Six nitrogen channels need a common block that feeds six cartridge valves and gives each its own outlet; 400 blocks a year.

The valve screws in with M10 x 1. It reaches 15 mm below its face, seals there on a flat round a central hole, and lets gas out sideways 11 mm below the face. Its hexagon is 16 mm, and a socket of 24 mm outside diameter must pass between neighbours.

The block sits on a 1 mm steel wall with two M4 nuts 88 mm apart, 12 mm below the valves' line. A side wall stands 72 mm from the middle. Valves face away from the wall, outlets go up, and supply comes from below. Hoses use M5 fittings. One supply port takes gas in, the other passes it on or holds a pressure sensor. Design for 10 bar and up to 36 L/min.

Leak paths should be few, so everything is drilled in one piece of 6061, 140 x 30 x 30 mm, milled from bar.

The socket sets the pitch: 12 mm for its radius and 9.2 mm for the next valve's hexagon corner make 21.2, so I take 22 mm. Six valves then span 110 mm, and the block stays clear of the side wall.

A 7 mm gallery runs the full length near the back, closed by taper plugs in M8 x 1 threads. At 36 L/min the gas moves at no more than 16 m/s, worth about 1.4 mbar, so all six valves see the same pressure. A 3 mm hole joins the gallery to each valve's seat, through 2.5 mm of metal.

The outlets enter from above, 11 mm behind the valve face. Two M5 feed ports come up between valves, and the mounting holes pass below the gallery with 6 mm of wall.

The model, in OpenSCAD:

```openscad
// Manifold.

$fn = 96;

PITCH = 0.8;  // M5
CLEAR = 4.5;  // M4
MANIFOLD_L = 140;
MANIFOLD_D = 30;
MANIFOLD_Z = [-18, 12];
VALVE_PITCH = 22;  // a 16 mm socket passes over a valve's coil, and between its neighbours
VALVES = [for (k = [0:5]) VALVE_PITCH * (k - 2.5)];
GALLERY_Y = 9;
GALLERY_D = 7;
VALVE_DEPTH = 15;
OUTLET_Y = 19;
FEED_X = VALVE_PITCH;
MANIFOLD_SCREWS = [2 * VALVE_PITCH, -12];
GALLERY_THREAD = 11;
VALVE_THREAD = 8;
FITTING_THREAD = 5.5;
SEAT_D = 3;
SIDES = [-1, 1];
eps = 0.01;

// A hole down from the origin, open at the top.
module hole(d, depth) {
    translate([0, 0, -depth])
        cylinder(d = d, h = depth + eps);
}

// Blind tapped hole: the thread at its major diameter, and the core hole beyond it.
module tapped(d, thread, depth, pitch = PITCH) {
    hole(d, thread);
    hole(d - pitch, depth);
}

difference() {
    translate([-MANIFOLD_L / 2, 0, MANIFOLD_Z[0]])
        cube([MANIFOLD_L, MANIFOLD_D, MANIFOLD_Z[1] - MANIFOLD_Z[0]]);

    // Gallery
    translate([-MANIFOLD_L / 2, GALLERY_Y, 0])
        rotate([0, -90, 0])
            hole(GALLERY_D, MANIFOLD_L);
    for (s = SIDES)
        translate([s * MANIFOLD_L / 2, GALLERY_Y, 0])
            rotate([0, s * 90, 0])
                hole(8, GALLERY_THREAD);  // M8 x 1 for taper plugs, set in thread sealant

    for (x = VALVES) {
        // Valve ports
        translate([x, MANIFOLD_D, 0])
            rotate([-90, 0, 0]) {
                tapped(10, VALVE_THREAD, VALVE_DEPTH, 1);  // M10 x 1
                hole(SEAT_D, MANIFOLD_D - GALLERY_Y);
            }
        // Outlet ports
        translate([x, OUTLET_Y, MANIFOLD_Z[1]])
            tapped(5, FITTING_THREAD, MANIFOLD_Z[1]);
    }

    for (s = SIDES) {
        // Feed ports
        translate([s * FEED_X, GALLERY_Y, MANIFOLD_Z[0]])
            rotate([180, 0, 0])
                tapped(5, FITTING_THREAD, -MANIFOLD_Z[0]);
        // Mounting screws
        translate([s * MANIFOLD_SCREWS[0], MANIFOLD_D, MANIFOLD_SCREWS[1]])
            rotate([-90, 0, 0])
                hole(CLEAR, MANIFOLD_D + eps);
    }
}
```
